Design the piece that takes torque from a motor's shaft to a rover's wheel and closes the hub's outer end. Forty a year, in soil and splashes.

Datum: hub's outer face z = 0, outward positive.

- Torque 3 N m, peak 6, both ways. The shaft must take no wheel load.
- Hub: 78 outside, bore 57.975, four M5 threads on a 68 circle.
- In the bore, the bearing's outer ring ends at z -4. A rubber ring, 54 inside and 2 thick, lies on it and must be squeezed to 1.5.
- Within that, a clamp ring 48.5 across reaches up to z -1. It stands still while the hub turns, so nothing may touch it.
- The shaft carries a steel hexagon, 14 across flats, from z -3 to 12.
- Wheel: a disc from z 3 to 7, centre hole 22.4, bolted through to the hub. On a 44 circle, 45° from those bolts, four screw heads 7.6 across stand 2.2 out of its inner face.

Four features share one axis here: hub spigot, hexagon, wheel pilot and bolt face. That makes it a turned part, in 6061-T6.

The 3 mm disc fills the space between hub and wheel. A spigot 57.92 across centres it in the hub's bore. It is 2.5 deep, so it stops 1.5 from the bearing and gives the rubber ring its squeeze. It is hollow, 52 inside, and so turns clear of the clamp ring.

A 22 mm boss pilots the wheel and holds the hexagonal socket. The socket is 14.25 across flats; the 0.25 of float lets shaft and hub be slightly out of line, so only torque passes. At its corners 2.8 mm of wall remains. Each corner presses square on a flat of the socket, 3.8 mm from the flat's middle. At 6 N m it carries about 6 / (6 x 0.0038) = 263 N over some 12 mm, which aluminium bears easily.

A 14.5 pilot hole gives the rotary broach room. It stops 2 mm short of the boss's end, so soil can't enter. Four flat pockets, 8.5 across and 2.5 deep from the wheel's side, clear the wheel's screw heads. Holes right through would open into the hub inside the rubber ring, so water that creeps in behind the wheel would get past the ring. In the pockets the heads keep 0.3 of room, and a floor of 0.5 closes the hub.

CAD program (OpenSCAD, mm):

```openscad
// Drive plate. The hub's outer face lies at z = 33 here, and outward is positive.

$fn = 192;
eps = 0.01;

CLEAR_M5 = 5.5;
LEAD_IN = 0.5;
HUB_FIT = 0.025;
TRACK = 300;
RIM_T = 2;
WHEEL_PCD = 68;             // circle of the wheel's bolts
RIM_PCD = 44;               // circle of the screw heads on its inner face
RIM_HEAD_ROOM = [8.5, 2.5]; // diameter and depth of the pocket for each head
EAR_Y = 112;
DRUM_D = 78;
WHEEL_Z = TRACK / 2 - EAR_Y;
HUB_BEARING = [45, 58, 7];  // 6809-2RS C3: bore, outside, width
STACK_TOP = 29;
HUB_RING_ROOM = 1.5;
DRIVE_T = 3;
BOSS_D = 22;
BOSS_TOP = 50;
DOG_AF = 14;
DOG_FLOAT = 0.25;
DOG_SEAT_TOP = 45.5;        // the end of the broached hexagon
DOG_PILOT = [14.5, 48];     // diameter and end of its pilot hole
HUB_TOP = WHEEL_Z - RIM_T - DRIVE_T;

R_DRUM = DRUM_D / 2;
R_BORE = (HUB_BEARING[1] - HUB_FIT) / 2;
PLATE_SPIGOT_Z = STACK_TOP + HUB_RING_ROOM;

// Closed (radius, z) profile
DRIVE_PLATE = [
    // outside, from the boss down to the spigot
    [BOSS_D / 2 - 1, BOSS_TOP],
    [BOSS_D / 2, BOSS_TOP - 1],
    [BOSS_D / 2, HUB_TOP + DRIVE_T],
    [R_DRUM - LEAD_IN, HUB_TOP + DRIVE_T],
    [R_DRUM, HUB_TOP + DRIVE_T - LEAD_IN],
    [R_DRUM, HUB_TOP + LEAD_IN],
    [R_DRUM - LEAD_IN, HUB_TOP],
    [R_BORE - 0.03, HUB_TOP],
    [R_BORE - 0.03, PLATE_SPIGOT_Z + 0.3],
    [R_BORE - 0.33, PLATE_SPIGOT_Z],
    // inside, from the spigot up to the end of the pilot hole
    [R_BORE - 3, PLATE_SPIGOT_Z],
    [R_BORE - 3, HUB_TOP],
    [DOG_PILOT[0] / 2 + 1, HUB_TOP],
    [DOG_PILOT[0] / 2, HUB_TOP + 1],
    [DOG_PILOT[0] / 2, DOG_PILOT[1]],
    [0, DOG_PILOT[1]],
    [0, BOSS_TOP]
];

// Places its children evenly on a pitch circle.
module ring(pcd, count = 4, start = 0) {
    for (k = [0 : count - 1])
        rotate([0, 0, start + 360 * k / count])
            translate([pcd / 2, 0, 0])
                children();
}

// A hexagonal prism, sized across its flats, with a corner on +x.
module hexagon(across, height) {
    cylinder(d = across / cos(30), h = height, $fn = 6);
}

difference() {
    rotate_extrude()
        polygon(DRIVE_PLATE);

    // wheel bolts
    ring(WHEEL_PCD)
        translate([0, 0, HUB_TOP - 1])
            cylinder(d = CLEAR_M5, h = DRIVE_T + 2);

    // pockets for the screw heads; their floor keeps the hub closed
    ring(RIM_PCD, start = 45)
        translate([0, 0, HUB_TOP + DRIVE_T - RIM_HEAD_ROOM[1]])
            cylinder(d = RIM_HEAD_ROOM[0], h = RIM_HEAD_ROOM[1] + eps);

    // seat of the dog
    translate([0, 0, HUB_TOP - eps])
        hexagon(DOG_AF + DOG_FLOAT, DOG_SEAT_TOP - HUB_TOP + eps);
}
```
